A drone's buffer battery hangs under the body, right above a petrol engine. This piece holds it up. Datum: the centre of the body's underside; x to the right, depths downward.
- Battery: 170 (along x) × 100 × 45, 1.9 kg. Its top lies 8 deep, under foam.
- Foam 3 mm thick, squeezed to 2.1, lies under the battery and round its sides.
- The battery slides in and out to the left, where a separate gate closes the opening.
- The body has M4 threads at (±45, ±65), reached from below.
- Below the battery the engine's top is 72 deep, and its heat must be kept off the battery.
- Landing shocks up to 29 g, or 540 N.
- 120 a year.

A trough in folded sheet does it: a closed floor against the engine's heat, two sides, and two feet turned outward for the screws. I use 1.5 mm 5052, which bends without cracking.

Inside it is 104.2 wide and 55.1 deep, the battery plus its squeezed foam. The underside comes to 56.6, some 15 mm above the engine.

The sides are only 120 long, so the battery stands out between them at both ends and can be gripped by its flanks on the left. On the right a tongue of the floor, 60 wide, runs on and turns up 18 mm as an end stop. The left end stays open for the battery and its gate.

The floor runs on past the sides at both ends, 100 wide, to x = ±85, and so screens the battery's whole underside. If it were as short as the sides, 25 mm at each end would lie bare over the engine, except where the tongue covers them, and that is a fifth of the underside. Its edges stop 0.6 short of the bends of sides and lip, which therefore need no relief cuts.

Each foot has two 4.5 holes, for M4 screws from below. Four share the 540 N of a hard landing, 135 N each.

The blank is laser-cut flat with its holes. The brake bends the lip first, then the feet, then the sides. Tumbling takes off the burrs before anodising.

The part in build123d (millimetres):

```python
"""Battery tray."""

from functools import cache
from build123d import *

CLEAR = {3: 3.4, 4: 4.5, 5: 5.5, 6: 6.6}  # clearance holes
BATTERY = (170, 100, 45)
BATTERY_SEAT = 2.1
BATTERY_DROP = 8
TRAY_T, TRAY_W, TRAY_FOOT, TRAY_LIP_W, TRAY_LIP_H = 1.5, 120, 20, 60, 18
TRAY_SCREWS = [(x, y) for x in (-45, 45) for y in (-65, 65)]
HIGH = (Align.CENTER, Align.CENTER, Align.MAX)


def outline(corners):
    """A face through (x, y) corners; a third number rounds that corner."""
    points = [c[:2] for c in corners]
    clockwise = sum(a[0] * b[1] - a[1] * b[0] for a, b in zip(points, points[1:] + points[:1])) < 0
    with BuildSketch(mode=Mode.PRIVATE) as sketch:
        Polygon(*(points[::-1] if clockwise else points), align=None)
        for x, y, *radius in corners:
            if radius:
                fillet(sketch.vertices().sort_by_distance((x, y, 0))[0], radius[0])
    return sketch.sketch


def strip(line, t, r):
    """The section of bent sheet, t thick with inside radius r, about the line through its middle."""
    points, left, right = [Vector(p) for p in line], [], []
    ways = [(b - a).normalized() for a, b in zip(points, points[1:])]
    for p, a, b in zip(points, ways[:1] + ways, ways + ways[-1:]):
        side, turn = Vector(-a.Y - b.Y, a.X + b.X) * (t / 2 / (1 + a.dot(b))), a.cross(b).Z
        radii = [(), ()] if a is b else [(r,), (r + t,)] if turn > 0 else [(r + t,), (r,)]
        left.append(((p + side).X, (p + side).Y, *radii[0]))
        right.append(((p - side).X, (p - side).Y, *radii[1]))
    return outline(right + left[::-1])


def bore(place, d, depth, lead=0):
    """A flat-bottomed hole that runs in from a face, with its lead-in; at one place, or at each of a list."""
    with Locations(place):
        Cylinder(d / 2, depth, align=HIGH, mode=Mode.SUBTRACT)
        if lead:
            Cone(d / 2, d / 2 + lead, lead, align=HIGH, mode=Mode.SUBTRACT)


def holes(places, d, z, depth, lead=0):
    bore([Pos(x, y, z) for x, y in places], d, depth, lead)


def top_hat(width, height, foot, t, corner=0):
    """The middle line of a strap over something of that width and height; it may take each corner in two bends."""
    x, z = (width + t) / 2, height + t / 2
    side = [*([(x - corner, z)] if corner else []), (x, z - corner), (x, t / 2), (x + foot, t / 2)]
    return [(-u, v) for u, v in side[::-1]] + side


TRAY_DEPTH = BATTERY_DROP + BATTERY[2] + BATTERY_SEAT
TRAY_LINE = top_hat(BATTERY[1] + 2 * BATTERY_SEAT, TRAY_DEPTH, TRAY_FOOT, TRAY_T)
TRAY_END = BATTERY[0] / 2 + BATTERY_SEAT + TRAY_T / 2
TRAY_LIP = [(x, TRAY_DEPTH + TRAY_T / 2 - h) for x, h in ((0, 0), (TRAY_END, 0), (TRAY_END, TRAY_LIP_H))]


@cache
def make_battery_tray():
    """Drawn upside down, with its feet on z = 0, so that z is the depth under the body; its floor lies between battery and engine."""
    with BuildPart() as tray:
        extrude(Plane.YZ * strip(TRAY_LINE, TRAY_T, TRAY_T), TRAY_W / 2, both=True)
        with Locations((0, 0, TRAY_DEPTH + TRAY_T)):  # the floor runs on under the whole battery, and ends just short of the bends
            Box(*BATTERY[:2], TRAY_T, align=HIGH)
        extrude(Plane.XZ * strip(TRAY_LIP, TRAY_T, TRAY_T), TRAY_LIP_W / 2, both=True)
        holes(TRAY_SCREWS, CLEAR[4], TRAY_T, TRAY_T)
    return tray.part


result = make_battery_tray()
```
